As a router spindle's shaft warms it grows about 0.09 mm rearward, so its rear bearings need a case that slides in a steel shield and is pressed rearward by springs with 400 N. From the shield's rear face, its 78 mm bore runs 36 mm forward and closes by about 0.01 mm when the shield is shrunk in; six 8 mm springs on a 90 mm circle end 2 mm behind the face, and a 4 mm pin on that circle, midway between two of them, stands out 8 mm to stop rotation. The 68 mm bearings and their spacer reach from 26 mm ahead to 10 mm behind, may be 0.5 mm narrow together and carry 210 N sideways; a carrier with a 2 mm spigot clamps them, its face 12 mm behind and its three M4 screws evenly spaced on an 84 mm circle, two of them 60° either side of the pin, while motor wires leave 105 mm of room across, for 400 spindles a year.

The case must slide freely yet hold the bearings true, so the play decides most of it. The barrel is 77.98 mm, 0.02 mm under the shield's bore, and half of that is lost when the shield is shrunk in. An aluminium case would jam: warmed by 30 K with the shield, it would grow 78 × 11e-6 × 30 = 0.026 mm more than steel. I turn it from tempered 42CrMo4 tube, nitride it against wear and grind it inside and out.

The springs push on a 99 mm flange, which just covers their 98 mm outer reach and stays inside the wires. A shoulder of 60 mm bore at the front passes the force to the outer ring and clears the inner one. The wall round the bearings is 5 mm.

The flange ends 0.6 mm short of the carrier, so the carrier still clamps a pair that is 0.5 mm narrow. Three M4 threads take its screws. A 4.5 mm hole lets the case slide along the 4 mm pin but not turn.

The model, in CadQuery:

```python
"""Bearing case.

z = 0 is its front end, 36 mm ahead of the shield's rear face, and z points rearward.
Names that end in _Z are stations along the spindle, on which the shield's rear face is at 320.
"""

from math import cos, radians, sin
import cadquery as cq


def polar(r, *angles):
    return [(r * cos(radians(a)), r * sin(radians(a))) for a in angles]


M4_D = 4
CLEAR = {3: 3.4, 4: 4.5, 5: 5.5, 6: 6.6, 8: 9}
NIP = 0.6
REAR_OD = 68
REAR_Z = 294
CASE_D = 78
CASE_PLAY = 0.02
CASE_Z = 284
CASE_FLANGE_Z = 322
CARRIER_Z = 332
CASE_PIN = polar(45, 240)
PIN_D = 4
CARRIER_SCREWS = polar(42, 60, 180, 300)


flange, length = CASE_FLANGE_Z - CASE_Z, CARRIER_Z - NIP - CASE_Z
case = (
    cq.Workplane("XY")
    .circle((CASE_D - CASE_PLAY) / 2)
    .extrude(flange)
    .faces("<Z")
    .edges()
    .chamfer(1)
    .faces(">Z")
    .workplane(origin=(0, 0, 0))
    .circle(99 / 2)
    .extrude(length - flange)
    .faces(">Z")
    .workplane(origin=(0, 0, 0))
    .cboreHole(60, REAR_OD, CASE_Z + length - REAR_Z)  # seat 7008
    .faces(">Z")
    .workplane(origin=(0, 0, 0))
    .pushPoints(CARRIER_SCREWS)
    .hole(M4_D)
    .faces(">Z")
    .workplane(origin=(0, 0, 0))
    .pushPoints(CASE_PIN)
    .hole(CLEAR[PIN_D])
)

result = case
```
